- Task: hold an angle-sensing board centred behind a motor's rotating magnet. Datum: the brake's rear face, with distances measured away from it.
- Brake: 32 mm across, with a 22 mm recess 1.5 deep. Three M2 × 20 screws on a 28 mm circle pass through it from behind and can clamp this part too. Their heads are 3.8 mm across.
- Shaft: 6 mm, ending at 5 mm, with a 4 mm magnet whose face is at 5.5 mm.
- Board: 22 mm across, 1.6 thick, two M2 × 5 on a 17.5 mm circle. Its chip, 5 × 4.4 × 1 mm, faces the magnet and needs a gap of 1.5 mm.
- The part must not disturb the magnet's field at the chip.
- Load: the board's own weight. Room: 36 mm across.
- One per motor, 300 a year.

The board has to stand at 5.5 + 1.5 + 1 = 8 mm, the sum of magnet face, air gap and chip. A short turned ring sets that length and keeps the chip on the axis. I use 6061 because it isn't magnetic and cuts quickly from bar.

A flange 32 mm across and 2 mm thick lies on the brake and is clamped by the brake's own three screws, so it needs no others. A spigot of 21.96 mm, 1 mm high, enters the brake's recess and centres the ring.

Beyond the flange the ring narrows to 22 mm, the board's size. That leaves about 1 mm beside the screw heads. The bore is 13 mm, which clears the turning shaft and the chip. The remaining wall is 4.5 mm, and the board's M2 threads stand in its middle. They are 5 mm deep, more than the 3.4 mm the screws reach.

CAD program (FreeCAD, mm):

```python
"""Encoder bracket. The brake's rear face is z = 0; distances away from it run down, to -z, and the spigot stands up into the brake."""

import FreeCAD as App
import Part
from FreeCAD import Vector
from math import cos, dist, radians, sin

EDGE = 0.3  # broken edges and small lead-ins
SPIGOT_PLAY = 0.04
PITCH = {2: 0.4, 2.5: 0.45, 3: 0.5, 4: 0.7, 5: 0.8, 8: 1.25}
CLEAR = {2: 2.4, 2.5: 2.9, 3: 3.4, 4: 4.5, 5: 5.5, 6: 6.6, 8: 8.4}
BRAKE_D = 32
BRAKE_PCD = 28
BRAKE_PILOT = 22
BRAKE_ANGLES = (0, 120, 240)
BRACKET_T, BRACKET_H, BRACKET_BORE = 2, 8, 13
ENCODER_D = 22
ENCODER_PCD = 17.5


def around(radius, *angles):
    return [(radius * cos(radians(a)), radius * sin(radians(a))) for a in angles]


BRAKE_SCREWS, ENCODER_SCREWS = around(BRAKE_PCD / 2, *BRAKE_ANGLES), around(ENCODER_PCD / 2, 90, 270)


def drill(shape, spots, d, start, end):
    """Upright holes from one height to another."""
    for x, y in spots:
        shape = shape.cut(Part.makeCylinder(d / 2, abs(end - start), Vector(x, y, min(start, end))))
    return shape


def tap(shape, spots, d, start, end):
    """Blind tapped holes; the drill goes two pitches deeper than the thread."""
    shape = drill(shape, spots, d, start, end)
    return drill(shape, spots, d - PITCH[d], start, end + 2 * PITCH[d] * (1 if end > start else -1))


def chamfered(corners):
    """The points of a half section from its corners (r, z) or (r, z, chamfer)."""
    points = []
    for before, (r, z, *size), after in zip([corners[-1], *corners], corners, [*corners[1:], corners[0]]):
        steps = [(n, size[0] / dist((r, z), n[:2])) for n in (before, after)] if size else [(before, 0)]
        points += [(r + (n[0] - r) * t, z + (n[1] - z) * t) for n, t in steps]
    return points


def turn(corners):
    """A half section, revolved about z."""
    points = [Vector(r, 0, z) for r, z in chamfered(corners)]
    section = Part.Face(Part.makePolygon(points + points[:1]))
    return section.revolve(Vector(0, 0, 0), Vector(0, 0, 1), 360)


BRACKET_OUTSIDE = [(ENCODER_D / 2, -BRACKET_H, EDGE), (ENCODER_D / 2, -BRACKET_T), (BRAKE_D / 2, -BRACKET_T, EDGE), (BRAKE_D / 2, 0),
                   ((BRAKE_PILOT - SPIGOT_PLAY) / 2, 0), ((BRAKE_PILOT - SPIGOT_PLAY) / 2, 1, EDGE)]
BRACKET_INSIDE = [(BRACKET_BORE / 2, 1), (BRACKET_BORE / 2, -BRACKET_H)]

bracket = turn(BRACKET_OUTSIDE + BRACKET_INSIDE)
bracket = drill(bracket, BRAKE_SCREWS, CLEAR[2], 0, -BRACKET_T)
bracket = tap(bracket, ENCODER_SCREWS, 2, -BRACKET_H, -BRACKET_T - 1)

result = bracket
Part.show(result)
```
